- Inner shield that keeps fingers off live parts when a panel's door is open. 3,000 a year.
- Datum: the panel's middle on the box's front plane; X right, Z up, depth backward, in mm.
- Breakers: two columns of 21 rows at 19.05 pitch. Their shoulders are at depth 45.6. Through the shield pass raised faces 14.6 high, from X ±15 to ±71.5.
- Fillers: 11 spaces hold no breaker: left rows 1, 2 and 19–21; right rows 6, 7, 13, 14, 20 and 21. Each is closed by a plastic filler that snaps into the shield, made for an opening of 57.5 × 15.5 in 1.2 sheet.
- Pins tie the handles of multipole breakers in front of the shield: left rows 13–15 and 16–18; right rows 1–3, 4–5, 8–10 and 17–19. The shield must lift off over them.
- Supports: M5 threads at X ±77, Z ±386, front face at depth 45.3. They also earth the shield.
- Door frame: uprights at X ±102, back to depth 36; end plates at Z ±437, back to depth 48.
- Rating plate: rivets at X ±58, Z −225.

The shield has to lie close on the breakers, yet also close the gap to door-frame uprights that end 9.6 mm in front of them. Its floor therefore sits 0.3 mm off the breakers' shoulders. Its sides turn forward by 20 mm and end in lips that reach X ±101, 1 mm from the uprights and well inside their depth. The folds also stiffen a sheet cut out for 42 spaces.

The lips run the sheet's whole length, to Z 435.5 at the top as at the bottom. Lips that stop short at Z 405 leave a hole 16 mm wide and 32 mm high beside each upright, and a finger fits through it into the wiring space, though bare live metal is about 200 mm away.

The opening for one space is 57.5 × 15.5 mm, about 0.5 mm larger all round than a breaker's face. That leaves bars 3.5 mm high between rows. Inside multipole breakers the eleven bars are left out, because the handle pins would trap them. At 871 mm long, the shield stops 1.5 mm from each end plate.

Steel of 1.2 mm is punched on a turret and bent four times. At 3,000 a year a large die would not pay, and the turret can change the opening pattern.

It is powder coated, but the seats of the four screws stay bare so that they earth it.

The part in CadQuery (millimetres):

```python
"""Deadfront. The shield over the live parts: an opening for each space, and lips that close the gap to the door frame over the whole length.
X and Z count from the panel's middle; Y counts backward from the back of the shield's floor, which lies 45.3 behind the box's front plane.
The bars between the poles of one breaker are taken out, so that it lifts off over the tied handles"""

import cadquery as cq

LEFT, RIGHT = SIDES = (-1, 1)
M5_HOLE = 5.5
M6_NUT_H = 5.2
BOX_D = 146
BOX_T = 1.5
BACK_Y = BOX_D - BOX_T
PITCH = 19.05
ROWS = 21
BRACKET_T = 1.5
PAN_T = 1.2
BAR_T = 6
BAR_STANDOFF = 13
CONNECTOR_H = 12
BRACKET_Y = BACK_Y - M6_NUT_H
PAN_Y = BRACKET_Y - BRACKET_T
PAN_FLOOR_Y = PAN_Y - PAN_T
BAR_BACK_Y = PAN_FLOOR_Y - BAR_STANDOFF
BAR_FACE_Y = BAR_BACK_Y - BAR_T
BREAKER_Y = BAR_FACE_Y - CONNECTOR_H
# side, row, poles, amps
BREAKERS = [
    *[(LEFT, row, 1, 20) for row in range(3, 13)],
    (LEFT, 13, 3, 50),
    (LEFT, 16, 3, 70),
    (RIGHT, 1, 3, 20),
    (RIGHT, 4, 2, 50),
    (RIGHT, 8, 3, 45),
    *[(RIGHT, row, 1, 20) for row in (11, 12, 15, 16)],
    (RIGHT, 17, 3, 50),
]
SHOULDER = 60
SIDE_PLAY = 0.3
DEADFRONT_T, DEADFRONT_W, DEADFRONT_L = 1.2, 172, 871
DEADFRONT_Y = BREAKER_Y - SHOULDER - SIDE_PLAY
DEADFRONT_SCREW_X, DEADFRONT_SCREW_Z = 77, 386
LIP_X, LIP_Y = 101, 24
LIP_HOLE, LIP_HOLE_X, LIP_HOLE_Z = 4.5, 95, 393
SPACE_X, SPACE_L, SPACE_W = 43.25, 57.5, 15.5
RATING_Z, RATING_RIVET_PITCH, RATING_HOLE = -225, 116, 2.7


def row_z(row):
    """Height of a row of spaces above the panel's middle; row 1 is the top one."""
    return ((ROWS + 1) / 2 - row) * PITCH


def deadfront_section():
    """The corners of the folded sheet's section, before the bends are rounded."""
    outer, lip = DEADFRONT_W / 2, LIP_Y - DEADFRONT_Y
    inner = outer - DEADFRONT_T
    right = [
        (outer, 0),
        (outer, lip + DEADFRONT_T),
        (LIP_X, lip + DEADFRONT_T),
        (LIP_X, lip),
        (inner, lip),
        (inner, -DEADFRONT_T),
    ]
    return right + [(-x, y) for x, y in reversed(right)]


BROKEN_BARS = [(side * SPACE_X, row_z(row + k) + PITCH / 2) for side, row, poles, _ in BREAKERS for k in range(1, poles)]

shield = (
    cq.Workplane("XY")
    .polyline(deadfront_section())
    .close()
    .extrude(DEADFRONT_L / 2, both=True)
    .edges("|Z exc (<X or >X or <Y or >Y)")
    .fillet(DEADFRONT_T)
    .edges("(|Z and (<Y or >Y)) exc (<X or >X)")
    .fillet(2 * DEADFRONT_T)
)

front = cq.Workplane("XZ")
shield = (
    shield.copyWorkplane(front)
    .rarray(2 * SPACE_X, PITCH, 2, ROWS)
    .rect(SPACE_L, SPACE_W)
    .cutBlind(DEADFRONT_T)
    .copyWorkplane(front)
    .pushPoints(BROKEN_BARS)
    .rect(SPACE_L, SPACE_W)
    .cutBlind(DEADFRONT_T)
    .copyWorkplane(front)
    .rarray(2 * DEADFRONT_SCREW_X, 2 * DEADFRONT_SCREW_Z, 2, 2)
    .circle(M5_HOLE / 2)
    .cutBlind(DEADFRONT_T)
    .copyWorkplane(front)
    .pushPoints([(side * RATING_RIVET_PITCH / 2, RATING_Z) for side in SIDES])
    .circle(RATING_HOLE / 2)
    .cutBlind(DEADFRONT_T)
    .copyWorkplane(front)
    .pushPoints([(side * LIP_HOLE_X, LIP_HOLE_Z) for side in SIDES])
    .circle(LIP_HOLE / 2)
    .cutBlind(DEADFRONT_Y - LIP_Y)
)

result = shield
```
